Two AA cells lie side by side and head to tail in a toy's plastic battery well, and this piece joins them in series at one end, carrying 0.35 A and briefly 0.8 A. Measured down from the well's roof, the cells' axes lie at 7.4 mm and 14.6 mm apart, the end wall has a slot 23.8 mm wide and 0.3 mm deep behind two ribs that reach to 13.4 mm, and the door's hook, 8 mm wide and centred, comes up to 12.5 mm. One cell touches with its 5.1 mm plus pip; the other presses with 4 to 6 N through a conical spring, 7 mm across at its base and of 0.5 mm wire, which is soldered on. It is pushed in from below and must stay there when cells are changed; 200,000 a year.

A flat plate does the whole job, and at this volume it is stamped from strip. Mild steel 0.2 mm thick fits the 0.3 mm slot, carries the current easily and takes solder. Nickel plating keeps the contact faces clean.

The plate is 23.6 mm wide, so it slides up the slot, and 13.4 mm high, so it meets the roof and ends level with the ribs. A barb on each edge stands out 0.23 mm. Together that makes about 24.1 mm in a slot of 23.8 mm: the barbs slope on the way in and bite into the plastic if the plate is pulled back.

Two dimples 0.5 mm high stand on the cells' axes. One meets the plus pip. The other, 5.8 mm across at its foot, fits inside the spring's 6 mm base and centres it for soldering.

A notch 9 mm wide and 2 mm high in the lower edge lets the door's hook pass, with 1.1 mm above it. The corners are rounded to 0.3 mm.

The part in OpenSCAD (millimetres):

```openscad
// Bridge contact. X runs across the well from its middle, Y up, and Z from the end wall toward the cells. The well's roof is at Y = 63.1; sizes named _Z are heights along Y.

$fn = 96;
eps = 0.01;

CELL_Y = 7.3;
CELL_Z = 55.7;
WELL_Z = [48.3, 63.1];
STRIP = 0.2;
PLATE_WIDE = 9;
PLATE_FOOT = 49.7;
CORNER = 0.3;
DIMPLE_D = 4.8;  // takes a cell's pip, or centres a spring
DIMPLE_HIGH = 0.5;
BARB_Z = 60.2;
BARB_LONG = 1.4;
BARB_HIGH = 0.23;
BRIDGE_NOTCH = [9, 2];

wide = 2 * CELL_Y + PLATE_WIDE;
dimples = [-CELL_Y, CELL_Y];

// A cone with 45 degree sides, DIMPLE_D across at its top.
module post(z0, z1) {
    translate([0, 0, z0])
        cylinder(h = z1 - z0, r1 = DIMPLE_D / 2 + z1 - z0, r2 = DIMPLE_D / 2);
}

// A contact's flat plate, X across the well and Y up, with barbs that bite into its grooves.
module contact_blank() {
    offset(r = CORNER) offset(delta = -CORNER)
        offset(r = -CORNER) offset(delta = CORNER)
            difference() {
                translate([-wide / 2, PLATE_FOOT])
                    square([wide, WELL_Z[1] - PLATE_FOOT]);
                // the door's hook passes under the bridge
                translate([0, PLATE_FOOT])
                    square([BRIDGE_NOTCH[0], 2 * BRIDGE_NOTCH[1]], center = true);
            }
    for (way = [0, 1])
        mirror([way, 0])
            translate([wide / 2, BARB_Z])
                polygon([[-CORNER, 0], [BARB_HIGH, 0], [0, BARB_LONG], [-CORNER, BARB_LONG]]);
}

difference() {
    union() {
        linear_extrude(STRIP) contact_blank();
        for (x = dimples)
            translate([x, CELL_Z]) post(STRIP - eps, STRIP + DIMPLE_HIGH);
    }
    for (x = dimples)
        translate([x, CELL_Z]) post(-eps, DIMPLE_HIGH);
}
```
